A setter turns this needle to choose how fast trapped air, at up to 25 bar, bleeds from the end of an air cylinder, and it must never blow out however far it is unscrewed. Depths count from the block's face: a #10-32 thread to 6.4 mm, a smooth 3.6 mm bore from 8.0 to 12.4 mm, and at 13 mm the square edge of a 1.6 mm hole to be throttled, with the air arriving just before it. A 1.6 mm pin crosses at 6.5 mm depth, its axis 2 mm beside the needle's, and goes in after it; a 2 x 1 mm O-ring seals the bore, and a lock nut 1.6 mm thick sits on the face. Two per cylinder make 2,000 a year.

Fine control comes from a slow taper. At 10 degrees half angle, 0.5 mm of lift opens a ring of 0.42 mm², and the full lift about 0.94 mm². Taper, O-ring land and thread are turned in one chucking from 303 stainless, so the taper is true to the thread that guides it.

The pin lies in a 2 mm neck between 5.2 and 8.5 mm depth, with 0.2 mm to spare. Unscrewed, the 3.55 mm land behind the neck meets the pin after 1.23 mm, or 1.55 turns. The O-ring sits at 10 mm when shut and so ends at 8.8 mm, still inside the bore that starts at 8.0 mm. The tip also stays within the hole, so the needle meters over its whole range.

Outside, the thread runs on 3 mm for the lock nut, and a 1 mm slot across the end takes a screwdriver.

CAD program (CadQuery, mm):

```python
"""Cushion needle."""

import math
import cadquery as cq

NO_10_D = 4.83
NEEDLE_SEAT_DEPTH = 13
ORIFICE_D = 1.6
NEEDLE_END_D, NEEDLE_END, NEEDLE_THREAD_END = 3.8, 4.3, 3
NEEDLE_THREAD_IN, NEEDLE_NECK_D, NEEDLE_NECK_END = 5.2, 2, 8.5  # the pin lies in this neck
NEEDLE_LAND_D, NEEDLE_LAND_END, NEEDLE_SEAL_AT = 3.55, 11.4, 10
NEEDLE_TAPER, NEEDLE_TIP = 10, 14.5  # half angle and depth
NEEDLE_SLOT_W, NEEDLE_SLOT_DEPTH = 1, 1
NEEDLE_RING_BORE, NEEDLE_RING_CORD = 2, 1
GROOVE_WIDTH = 1.4
NEEDLE_GROOVE_W = GROOVE_WIDTH * NEEDLE_RING_CORD


def groove(z, width, root_d, outer_d):
    """A square groove round the z axis, from z upward."""
    return cq.Workplane("XY", origin=(0, 0, z)).circle(outer_d / 2).circle(root_d / 2).extrude(width)


def half_section(*points):
    """The half section of a round piece, from (diameter, z) points."""
    return cq.Workplane("XZ").polyline([(d / 2, z) for d, z in points]).close()


def needle_d(depth):
    """The taper's diameter at a depth below the block's face; it fills the orifice at the seat."""
    return ORIFICE_D + 2 * (NEEDLE_SEAT_DEPTH - depth) * math.tan(math.radians(NEEDLE_TAPER))


flank = (NO_10_D - NEEDLE_LAND_D) / 2
needle = (
    half_section((0, -NEEDLE_TIP), (needle_d(NEEDLE_TIP), -NEEDLE_TIP), (needle_d(NEEDLE_LAND_END), -NEEDLE_LAND_END),
                 (NEEDLE_LAND_D, -NEEDLE_LAND_END), (NEEDLE_LAND_D, -NEEDLE_THREAD_IN), (NO_10_D, flank - NEEDLE_THREAD_IN),
                 (NO_10_D, NEEDLE_THREAD_END), (NEEDLE_END_D, NEEDLE_THREAD_END), (NEEDLE_END_D, NEEDLE_END),
                 (0, NEEDLE_END))
    .revolve(360, (0, 0, 0), (0, 1, 0))
    .cut(groove(-NEEDLE_SEAL_AT - NEEDLE_GROOVE_W / 2, NEEDLE_GROOVE_W, NEEDLE_RING_BORE, NO_10_D))
    .cut(groove(-NEEDLE_NECK_END, NEEDLE_NECK_END - NEEDLE_THREAD_IN, NEEDLE_NECK_D, NO_10_D))
)
slot = (
    cq.Workplane("XY", origin=(0, 0, NEEDLE_END - NEEDLE_SLOT_DEPTH))
    .box(NO_10_D, NEEDLE_SLOT_W, NEEDLE_SLOT_DEPTH, centered=(True, True, False))
)

result = needle.cut(slot)
```
